A plastic ball retainer, 23.7 mm outside between four channels along its length, must be kept from sliding out of its steel sleeve, and one stop is needed at each end. The sleeve's bore is 24 mm, with a groove 0.9 mm wide and 24.6 mm in diameter at the floor. A 16 mm shaft runs through the centre. The sleeve is open over 80° at the bottom, where the shaft's support passes, and the stop must neither reach into that gap nor turn toward it. The retainer pushes with no more than about 5 N. The stop is fitted once the balls are in, from the sleeve's end, and sits in grease. At two per bearing, 80,000 are used a year.

The stop is a flat open ring that springs into the groove, blanked from 0.8 mm spring strip, tumbled and phosphated. It needs no screw and takes up less than 1 mm of the sleeve's length.

Free, it measures 24.8 mm, 0.2 mm more than the groove's floor, so it keeps pressing outward and friction stops it from turning. Once seated, its inner diameter is about 22 mm, which overlaps the retainer's end by about 0.8 mm between the channels and stays 3 mm off the shaft.

The band is 1.3 mm wide, slender enough to pass the 24 mm bore. Closing it by 0.8 mm takes about 0.65 × (1/11.35 − 1/11.75) × 206,000 = 400 MPa if it bends evenly. The crown sees more, which is why it is spring steel. An 86° opening keeps the tips behind the sleeve's edges, and their corners are rounded to 0.5 mm.

The model, in FreeCAD:

```python
"""End ring."""

import FreeCAD as App
import Part
from FreeCAD import Vector

INNER_OPEN_ANGLE = 86  # wider than the sleeve's 80 degrees, so that the tips stay behind its edges
RING_OD, RING_ID, RING_T, TIP_R = 24.8, 22.2, 0.8, 0.5  # free size: it presses on its groove's floor, so that it can't turn

outer = RING_OD
inner = RING_ID
thickness = RING_T

section = Part.Face(Part.makePolygon([
    Vector(inner / 2, 0, 0),
    Vector(inner / 2, 0, thickness),
    Vector(outer / 2, 0, thickness),
    Vector(outer / 2, 0, 0),
    Vector(inner / 2, 0, 0),
]))
ring = section.revolve(Vector(0, 0, 0), Vector(0, 0, 1), 360 - INNER_OPEN_ANGLE)
ring.rotate(Vector(0, 0, 0), Vector(0, 0, 1), -90 + INNER_OPEN_ANGLE / 2)  # the opening faces -y

tips = [e for e in ring.Edges if e.BoundBox.ZLength > thickness / 2]
result = ring.makeFillet(TIP_R, tips)
Part.show(result)
```
